Design the turning elbow of a water cannon, 120 a year, for 12 bar. Origin: pan axis, at the fixed pedestal's foot; x ahead, y left.

- Below: a rotating steel tube, 85.95 mm across from z 172 to 190.5, then 83.9 with an O-ring at 197, must be locked to you. It has four dimples, 8.1 mm wide, at z 184: the first 20 degrees left of ahead, the others every 90 from there. You cover a fixed 57-tooth wheel, 118.4 across, and an O-ring at z 111 that seals in a 121 bore.
- The worm's axis runs along x at y -69, z 156. It needs a 28 bore for its bearings from x -33, and a motor face at x 62, flange 80 x 60, with four M5 screws 66 apart in height and 28 across.
- Outlet: a ring 160 across, with a 126 spigot bore and four M6 screws on a 143 circle. Its axis rises 25 degrees through x 92, z 296; its face is 30 short of that point. A gear case on the ring's left, from y 74.5 outward, reaches back past your flange.
- Pins of 10 mm, 81.5 from the axis and 58 degrees either side of left, up to z 118, stop you at ±47 degrees.
- A control box sits on the left at y 72, on two M5 screws at x -38, z 223 and x -18, z 236, and sheds 5 W; a gauge needs M10 x 1, a grease nipple M6, a cable clip M4, and an upright limit switch at x 0, y 84 needs M8 x 1.

The recoil is 3.6 kN.

An elbow, a gear room and a worm seat in one piece would be mostly chips from a block, and 120 a year don't pay for a die. So it is sand-cast in A356, parted on the middle plane with 2 degrees of draft, round one core.

The elbow turns 65 degrees on an 80 mm radius. Its 112 mm bore slows the water after the narrow tube, and its 8 mm wall carries 1.2 × 56 / 8 = 8.4 MPa, but on the inside of so tight a bend, reckoned at the wall's middle radius of 60, 1.2 × 60 / 8 × (2 × 80 - 60) / (2 × (80 - 60)) = 22.5 MPa, still little for A356.

Seats carry 3 mm of stock, the O-ring's 2, and are milled: the 121 bore over the gears, 86 for the tube, then 84 for its O-ring, so the seal passes the lock screws' holes untouched. Water lifts the body with 1.2 × π/4 × 84² = 6.7 kN, so four M8 set screws share 1.7 kN each. The recoil of a level jet, 112 mm above them, would add 3.6 × 112 / (2 × 43) = 4.7 kN to the worst one: 6.4 kN, or 175 MPa of shear on its 36.6 mm², which a stainless screw bears.

A 44 mm tube on the right holds the worm, and a thicker pad its motor. A 20 mm wide lug on the left meets the stop pins from z 109 up and carries the limit switch. The box's pad stands on the elbow, which the water cools.

The part in FreeCAD (millimetres):

```python
"""Monitor body. x is ahead, y left and z up. The names AHEAD, LEFT and so on are those of the vehicle's axes, and don't hold here: LEFT is +x, AHEAD is -y."""

import FreeCAD as App
import Part
from FreeCAD import Vector
from math import atan, cos, degrees, pi, radians, sin, sqrt, tan


def polar(r, angle):
    return (r * cos(radians(angle)), r * sin(radians(angle)))


def bolt_circle(d, count, start=0):
    return [polar(d / 2, start + 360 * k / count) for k in range(count)]


def four(x, y):
    return [(x, y), (-x, y), (-x, -y), (x, -y)]


def oblong(x0, x1, y0, y1, r=0):
    return [(x0, y0, r), (x1, y0, r), (x1, y1, r), (x0, y1, r)]


def frame(origin, x_dir, z_dir):
    """The placement of a plane with its origin, x direction and normal."""
    return App.Placement(Vector(*origin), App.Rotation(x_dir, z_dir.cross(x_dir), z_dir, "ZXY"))


UP, DOWN, AHEAD, ASTERN, LEFT, RIGHT = (Vector(*v) for v in ((0, 0, 1), (0, 0, -1), (0, -1, 0), (0, 1, 0), (1, 0, 0), (-1, 0, 0)))
XY, XZ = App.Placement(), frame((0, 0, 0), LEFT, AHEAD)
PITCH = {3: 0.5, 4: 0.7, 5: 0.8, 6: 1, 8: 1.25, 10: 1.5, 12: 1.75, 16: 2}
TAP_DRILL = {3: 2.5, 4: 3.3, 5: 4.2, 6: 5, 8: 6.8, 10: 8.5, 12: 10.2, 16: 14}
PAN_LUG = (10, 93, 109, 123)
PAN_SWITCH = (0, 84, 107)
SEAL_LAND = 84
SEAL_LAND_Z = 191
SWIVEL_SEAT = 86
SEAT_Z = 172
LOCK_Z = 184
LOCK_ANGLES = (20, 110, 200, 290)
BODY_D, BODY_FOOT, BODY_ROOM, ELBOW_Z, ELBOW_D, ELBOW_WALL = 134, 104, 121, 202, 128, 8
BALL_AT = (92, 0, 296)
RING_ANGLE = 25
RING_D = 160
RING_HALF = 30
RING_FLAT = 74.5
RING_SCREWS, GAUGE_ANGLE = bolt_circle(143, 4, 45), 35
MODULE = 2
WORM_D = 23.5
PAN_TEETH = 57
LEAD_ANGLE = degrees(atan(MODULE / sqrt(WORM_D ** 2 - MODULE ** 2)))  # 4.9 degrees: it locks itself
WORM_LEAD = pi * MODULE / cos(radians(LEAD_ANGLE))
PAN_CENTRES = PAN_TEETH * WORM_LEAD / (2 * pi) + WORM_D / 2
WORM_Z = 156
WORM_TUBE_R = 22
WORM_TUBE_END = -39
MOTOR_FACE = 62
B7001, WORM_BEARINGS, WORM_WAY, WORM_RELIEF, WORM_GLAND = (12, 28, 8), (-33, 39.5), 11, 22, (14, -37)
GEAR_MOTOR_FLANGE = (80, 60, 8)
GEAR_MOTOR_SCREWS = four(33, 14)
JUNCTION_AT = (-56, 72, 210)
JUNCTION_ANGLE = 35
JUNCTION_SCREWS = (22, 46)


def steps(z, *lands):
    """A turned profile from z up: each land is (d, to) or, as a cone, (d0, d1, to)."""
    points = []
    for land in lands:
        points += [(land[0], z), (land[-2], land[-1])]
        z = land[-1]
    return points


def outline(corners, on=XY):
    """A closed wire on a plane through corners (x, y) or (x, y, radius)."""
    points = [on.multVec(Vector(c[0], c[1], 0)) for c in corners]
    runs = []
    for k, c in enumerate(corners):
        p, r = points[k], c[2] if len(c) > 2 else 0
        if r:
            u = (points[k - 1] - p).normalize()
            v = (points[(k + 1) % len(points)] - p).normalize()
            half = u.getAngle(v) / 2
            middle = (u + v).normalize()
            runs.append([p + u * (r / tan(half)), p + middle * (r / sin(half) - r), p + v * (r / tan(half))])
        else:
            runs.append([p])
    edges = []
    for k, run in enumerate(runs):
        start = runs[k - 1][-1]
        if start.distanceToPoint(run[0]) > 1e-6:
            edges.append(Part.LineSegment(start, run[0]).toShape())
        if len(run) == 3:
            edges.append(Part.Arc(*run).toShape())
    return Part.Wire(edges)


def revolved(corners, on=XY):
    """A solid of revolution about the normal of a plane, from corners (radius, z) or (radius, z, fillet)."""
    solid = Part.Face(outline(corners, XZ)).revolve(Vector(0, 0, 0), UP, 360)
    return solid.transformed(on.toMatrix())


def turned(outer, inner=(), on=XY):
    """A turned piece; profiles (d, z)."""
    inner = list(inner) or [(0, outer[0][1]), (0, outer[-1][1])]
    return revolved([(d / 2, z) for d, z in (*outer, *reversed(inner))], on)


def block(x0, x1, y0, y1, z0, z1):
    return Part.makeBox(x1 - x0, y1 - y0, z1 - z0, Vector(x0, y0, z0))


def tapped(at, along, m, depth, pitch=0, on=XY):
    """A tapped hole with its point, from 1 mm above its mouth; threads are plain at the major diameter."""
    d = m - pitch if pitch else TAP_DRILL[m]
    drilled = depth + 3 * (pitch or PITCH[m])  # of the full diameter
    axis = App.Placement(Vector(*at), App.Rotation(UP, Vector(*along)))
    return turned([(m, -1), (m, depth), (d, depth), (d, drilled), (0, drilled + d / 2 / tan(radians(59)))], on=on * axis)


def aimed(angle):
    a = radians(angle)
    return frame(BALL_AT, Vector(sin(a), 0, -cos(a)), Vector(cos(a), 0, sin(a)))


RING = aimed(RING_ANGLE)
PAN_WORM = frame((0, -PAN_CENTRES, WORM_Z), UP, LEFT)
JUNCTION_SEAT = frame(JUNCTION_AT, Vector(cos(radians(JUNCTION_ANGLE)), 0, sin(radians(JUNCTION_ANGLE))), ASTERN)
DRAFT = tan(radians(2))
ELBOW_TURN = 90 - RING_ANGLE
ELBOW_R = (BALL_AT[2] - BALL_AT[0] * tan(radians(RING_ANGLE)) - ELBOW_Z) / tan(radians(ELBOW_TURN / 2))
ELBOW_END = ELBOW_R * tan(radians(ELBOW_TURN / 2)) - BALL_AT[0] / cos(radians(RING_ANGLE))  # along the ring's axis
SPIGOT, MOUTH_D, MOUTH_DEEP, STOCK, LEAD_IN = (126, 3.7), 115, 38, 3, 1 / tan(radians(30))
GAUGE_DIR = Vector(-cos(radians(GAUGE_ANGLE)), 0, sin(radians(GAUGE_ANGLE)))
GAUGE = frame(Vector(ELBOW_R, 0, ELBOW_Z) + GAUGE_DIR * (ELBOW_R + ELBOW_D / 2 + 4), ASTERN, GAUGE_DIR)
GEAR_MOTOR_HOLES = [tapped((x, y, MOTOR_FACE), DOWN, 5, 13, on=PAN_WORM) for x, y in GEAR_MOTOR_SCREWS]
ELBOW_HOLES = [tapped((x, y, -RING_HALF), DOWN, 6, 17, on=RING) for x, y in RING_SCREWS]
PAD_HOLES = [tapped((x, 0, 0), DOWN, 5, 12, on=JUNCTION_SEAT) for x in JUNCTION_SCREWS]
BODY_SIDE_HOLES = [tapped((*polar(BODY_D / 2 + 4, a), LOCK_Z), (*polar(-1, a), 0), 8, 31) for a in LOCK_ANGLES]
BODY_SIDE_HOLES += [tapped((0, 0, 0), DOWN, 10, 15, 1, on=GAUGE)]
GREASE_HOLE, PAN_SWITCH_HOLE = tapped((*polar(BODY_D / 2, 135), 132), (*polar(-1, 135), 0), 6, 9), tapped(PAN_SWITCH, UP, 8, 19, 1)
FLANGE_RIM_HOLES = [tapped((*polar(RING_D / 2 - 2, a), -35), (*polar(-1, a), 0), 4, 11.5, on=RING) for a in (258, 282)]
BODY_CLIP_HOLE = tapped((BODY_D / 2, 0, 180), RIGHT, 4, 10)
BODY_SIDE_HOLES += [GREASE_HOLE, PAN_SWITCH_HOLE, BODY_CLIP_HOLE, *FLANGE_RIM_HOLES]
PAD_EDGE = -35.5  # the motor's pad is faced up to here


def elbow_bend(d):
    disc = Part.Face(Part.Wire(Part.makeCircle(d / 2, Vector(0, 0, ELBOW_Z))))
    return disc.revolve(Vector(ELBOW_R, 0, ELBOW_Z), ASTERN, ELBOW_TURN)


def drafted_lug(x0, x1, high, reach, r):
    """A lug on the worm's side of the body, drafted from the parting."""
    lean = DRAFT * reach
    side = outline([(0, WORM_Z - high / 2 - lean), (0, WORM_Z + high / 2 + lean), (-reach, WORM_Z + high / 2, r), (-reach, WORM_Z - high / 2, r)],
                   frame((-100, 0, 0), ASTERN, LEFT))
    plan = outline([(x0 - lean, -4), (x1 + lean, -4), (x1, -reach - 1), (x0, -reach - 1)])
    return Part.Face(side).extrude(LEFT * 200).common(Part.Face(plan).extrude(UP * 300))


def stop_lug_section(y):
    """The lug that carries the pan's limit switch and meets its stop pins."""
    half, reach, low, high = PAN_LUG
    lean = DRAFT * (reach - y)
    return outline(oblong(-half - lean, half + lean, low - lean, high + lean, 2), frame((0, y, 0), LEFT, AHEAD))


def blended(body, boss, r):
    """The body with a boss, filleted where the two meet."""
    fused = body.fuse(boss).removeSplitter()
    old = Part.Compound([e for e in body.Edges + boss.Edges if not e.Degenerated])
    meeting = []
    for e in fused.Edges:
        if not e.Degenerated:
            middle = Part.Vertex(e.valueAt((e.FirstParameter + e.LastParameter) / 2))
            if middle.distToShape(old)[0] > 1e-3:
                meeting.append(e)
    return fused.makeFillet(r, meeting)


def body_outside():
    """The monitor's body as cast, parted at y = 0, with its machining stock."""
    foot, pad = BODY_FOOT - STOCK, JUNCTION_SEAT.multVec(Vector(sum(JUNCTION_SCREWS) / 2, 0, STOCK))
    r, neck, tube = BODY_D / 2, ELBOW_D / 2, drafted_lug(WORM_TUBE_END, 56, 2 * WORM_TUBE_R, PAN_CENTRES + WORM_TUBE_R, WORM_TUBE_R - 1)
    motor_pad = drafted_lug(MOTOR_FACE - 9, MOTOR_FACE + 1.5, GEAR_MOTOR_FLANGE[0], PAN_CENTRES + 27, 10)
    body = revolved([(0, foot - 3), (50, foot - 3), (r + 1.5, foot), (r + 1.5, foot + 8, 5), (r, foot + 11, 4), (r, 189, 4), (r + 5, 196, 5), (neck, ELBOW_Z), (0, ELBOW_Z)])
    flange = revolved([(0, ELBOW_END), (neck, ELBOW_END), (neck, -44, 5), (RING_D / 2 - 2, -42, 3), (RING_D / 2 - 2, -24), (50, -20), (0, -20)], RING)
    body = body.fuse(elbow_bend(ELBOW_D)).removeSplitter()
    body = body.fuse(flange).removeSplitter()
    body = blended(body, tube, 3)
    body = blended(body, Part.makeCone(22, 22 + DRAFT * 60, 60, pad, AHEAD), 3)
    body = blended(body, Part.makeSphere(16, Vector(0, 0, -16)).transformed(GAUGE.toMatrix()), 3)
    body = body.fuse(motor_pad).removeSplitter()
    stop_lug = Part.makeLoft([stop_lug_section(y) for y in (r - 5, PAN_LUG[1])], True)
    return body.fuse(stop_lug).removeSplitter()


def body_core():
    """The gear room and the waterway as cast."""
    bore, room = ELBOW_D - 2 * ELBOW_WALL, BODY_ROOM - 2 * STOCK
    core = turned([(0, 90), (room, 96), (room, SEAT_Z - 6), (SWIVEL_SEAT - 2 * STOCK, SEAT_Z - STOCK), (SWIVEL_SEAT - 2 * STOCK, ELBOW_Z)])
    core = core.fuse(elbow_bend(bore)).removeSplitter()
    return core.fuse(turned([(bore, ELBOW_END), (bore - 2, -44), (bore - 2, -18), (0, -12)], on=RING)).removeSplitter()


def worm_seat(plane, far_end):
    """The bore for a worm and its bearings."""
    return turned(steps(far_end, (WORM_WAY, WORM_GLAND[1]), (WORM_GLAND[0], WORM_BEARINGS[0] - 1), (WORM_RELIEF, WORM_BEARINGS[0]),
                        (B7001[1], MOTOR_FACE + 1)), on=plane)


machining = [
    turned(steps(80, (160, BODY_FOOT), (BODY_ROOM + 2, BODY_ROOM, BODY_FOOT + LEAD_IN), (BODY_ROOM, SEAT_Z), (SWIVEL_SEAT, SEAL_LAND_Z),
                 (SWIVEL_SEAT, SEAL_LAND, SEAL_LAND_Z + LEAD_IN), (SEAL_LAND, ELBOW_Z + 1))),
    turned(steps(-RING_HALF, (RING_D + 10, 0)),
           [(SPIGOT[0] - 0.1, -RING_HALF), (SPIGOT[0] - 0.1, SPIGOT[1] - RING_HALF), (0, SPIGOT[1] - RING_HALF), (0, 0)], RING),
    turned(steps(-MOUTH_DEEP, (MOUTH_D, 0)), on=RING),
    block(MOTOR_FACE, 80, -110, PAD_EDGE, BODY_FOOT, ELBOW_Z + 4),
    block(0, 70, -30, 30, 0, 10).transformed(JUNCTION_SEAT.toMatrix()),
    block(20, 110, RING_FLAT - 0.5, 90, 245, 325),  # room for the tilt gear case
    worm_seat(PAN_WORM, WORM_TUBE_END - 6),
]

body = body_outside().cut(body_core())
for tool in machining + GEAR_MOTOR_HOLES + BODY_SIDE_HOLES + ELBOW_HOLES + PAD_HOLES:
    body = body.cut(tool)

result = body.removeSplitter()
Part.show(result)
```
